To clean the dust filter of a sweeper, a vibration motor shakes it. This part carries the motor, presses the filter onto its seal and moves with it.

Datum: the filter's middle.
- The filter is 430 mm long, with a 12 mm rim round open pleats. Nothing may stick down into them.
- Two fixed posts, 16 mm across, stand 224 mm from the middle, lengthwise. On each, a rubber ring of 30 mm outside and 16.5 mm bore presses down on this part.
- The box is 480 mm long inside, and the part leaves through its end.
- The motor weighs 0.7 kg and shakes with 120 N at 3,000 rpm. Its 4 mm foot takes four M5x8 screws at 64 × 44 mm.
- Air rises from the filter to a fan above.
- 200 a year.

A stiff flat plate does all of it: 5 mm S235, laser-cut, tapped and powder-coated, 150 × 474 mm, so it rests on both end rims. The M5x8 screws reach 4 mm into the plate and end 1 mm above its underside, clear of the pleats.

The posts pass through notches 20 mm wide, open at the ends. That leaves 2 mm all round, so the posts never touch the frame. Closed holes would have left a bridge of just 3 mm.

Eight 54 mm holes let the air through and take off weight, with 12 mm or more of steel round each. The plate weighs about 2 kg. With a 0.9 kg filter and the motor, 120 N / 3.6 kg gives 33 m/s², a little over 3 g.

The part in build123d (millimetres):

```python
"""Shaker frame."""

from build123d import *

CUT = Mode.SUBTRACT


def grid(dx, dy, about=(0, 0)):
    return [(about[0] + i * dx / 2, about[1] + j * dy / 2) for i in (-1, 1) for j in (-1, 1)]


def discs(points, d):
    return [Face(Wire.make_circle(d / 2, Plane((*p, 0)))) for p in points]


def slots(points, d, travel, angle=0):
    """Slots d wide, with travel between the centres of their round ends; here they cut the notches for the posts."""
    return [Pos(*p) * SlotCenterToCenter(travel, d, rotation=angle, mode=Mode.PRIVATE).face() for p in points]


FILTER_POST_Y = 224
POST_D = 16
SHAKER_T = 5
SHAKER_FEET = (64, 44)

with BuildPart() as frame:
    with BuildSketch():
        RectangleRounded(150, 2 * FILTER_POST_Y + 26, 10)
        add(slots([(0, s * (FILTER_POST_Y + 10)) for s in (-1, 1)], POST_D + 4, 20, 90) + discs(grid(*SHAKER_FEET), 5) + discs(grid(72, 170) + grid(72, 310), 54), mode=CUT)
    extrude(amount=SHAKER_T)

result = frame.part
```
